The welded frame of an inspection machine needs members that tie its left and right sides together. One piece is used at four places.

Datum: the member's middle; x along it, y to the rear, z up.
- It is welded between two steel tubes, 100 mm wide, whose inner faces stand at x = ±450. Their long edges are rounded to 16 mm, so each face is flat over the middle 68 mm.
- The posts run 380 mm from one crossing to the next. A camera gantry pushes the frame sideways with up to 1.1 kN, reversing at every step, and the frame must not shake.
- At the topmost place, the rear face (y = 50) takes two M5 door magnets at x = ±60, z = 0, and two door switches, each with M4 screws at x = ±110, z = ±11.
- There, the top face (z = 50) takes a lock keeper with M5 screws at x = ±25, y = 0.
- It is welded all round at both ends.
- 800 a year, used indoors.

The tubes at the ends are 100 mm wide, so a 100 × 100 tube in S235 lines up with them and can be welded all round. Two of its walls land on their rounded edges, where the gap opens from 2 mm at the wall's inside to 16 mm at its outside; these two sides take flare welds. I saw it to 900 mm.

With an 8 mm wall and rounded corners its section modulus is 76,000 mm³. Even if one tube took the whole 1.1 kN over a 380 mm post, the 418 N·m would give only 5.5 MPa at the weld. Stiffness is what I am buying here, not strength.

The wall also saves parts: 8 mm is enough to tap M5 and M4 straight into it, so magnets, switches and lock keeper need no welded nuts. All holes are drilled and tapped in a jig before welding, and the threads are chased after painting.

Only the top tube uses its threads. I still drill all four alike, because one piece is simpler to stock than two, and in the others the holes vent a tube that the welds would otherwise seal.

The part in build123d (millimetres):

```python
"""Cross tube."""

import math
from functools import cache
from build123d import *

REAR_CATCH_X = 60
KEEPER_SCREW_X = 25
REAR_INTERLOCK_X = 110
INTERLOCK_HOLES = (-11, 11)
TUBE, TUBE_WALL, LEG_X = 100, 8, 500
X = Vector(1, 0, 0)
Y = Vector(0, 1, 0)
Z = Vector(0, 0, 1)
ADD, CUT, BOTH = Mode.ADD, Mode.SUBTRACT, (-1, 1)
STANDING = (Align.CENTER, Align.CENTER, Align.MIN)


def frame(origin, z_dir, x_dir=None):
    return Location(Plane(origin, x_dir=x_dir, z_dir=z_dir))


def oblong(u0, u1, v0, v1, r=0):
    return [(u0, v0, r), (u1, v0, r), (u1, v1, r), (u0, v1, r)]


def outline(plane, points):
    """A sketch through corners (u, v) or (u, v, radius)."""
    with BuildSketch(plane) as sketch:
        Polygon(*[p[:2] for p in points], align=None)
        for u, v, r in (p for p in points if len(p) > 2 and p[2]):
            fillet(sketch.vertices().sort_by_distance((u, v, 0))[0], r)
    return sketch.sketch


def prism(axis, start, end, points, mode=ADD):
    """An outline extruded along an axis: X takes (y, z), Y takes (x, z), Z takes (x, y)."""
    plane = {"X": Plane.YZ.offset(start), "Y": Plane.XZ.offset(-start), "Z": Plane.XY.offset(start)}[axis]
    extrude(outline(plane, points), amount=abs(end - start), dir={"X": X, "Y": Y, "Z": Z}[axis] * math.copysign(1, end - start), mode=mode)


def rod(spots, way, d, long, mode=ADD):
    with Locations(*[frame(p, way) for p in spots]):
        Cylinder(d / 2, long, align=STANDING, mode=mode)


def drill(spots, way, d, deep):
    rod(spots, way, d, deep, CUT)


def tube(axis, start, end, w, h, wall, u=0, v=0):
    prism(axis, start, end, oblong(u - w / 2, u + w / 2, v - h / 2, v + h / 2, 2 * wall))
    prism(axis, start, end, oblong(u - w / 2 + wall, u + w / 2 - wall, v - h / 2 + wall, v + h / 2 - wall, wall), CUT)


@cache
def make_cross_tube():
    with BuildPart() as part:
        tube("X", TUBE / 2 - LEG_X, LEG_X - TUBE / 2, TUBE, TUBE, TUBE_WALL)
        drill([(s * REAR_CATCH_X, TUBE / 2, 0) for s in BOTH], -Y, 5, TUBE_WALL)  # vents; the top tube takes the door catches, interlocks and lock keeper in them
        drill([(s * REAR_INTERLOCK_X, TUBE / 2, z) for s in BOTH for z in INTERLOCK_HOLES], -Y, 4, TUBE_WALL)
        drill([(s * KEEPER_SCREW_X, 0, TUBE / 2) for s in BOTH], -Z, 5, TUBE_WALL)
    return part.part


result = make_cross_tube()
```
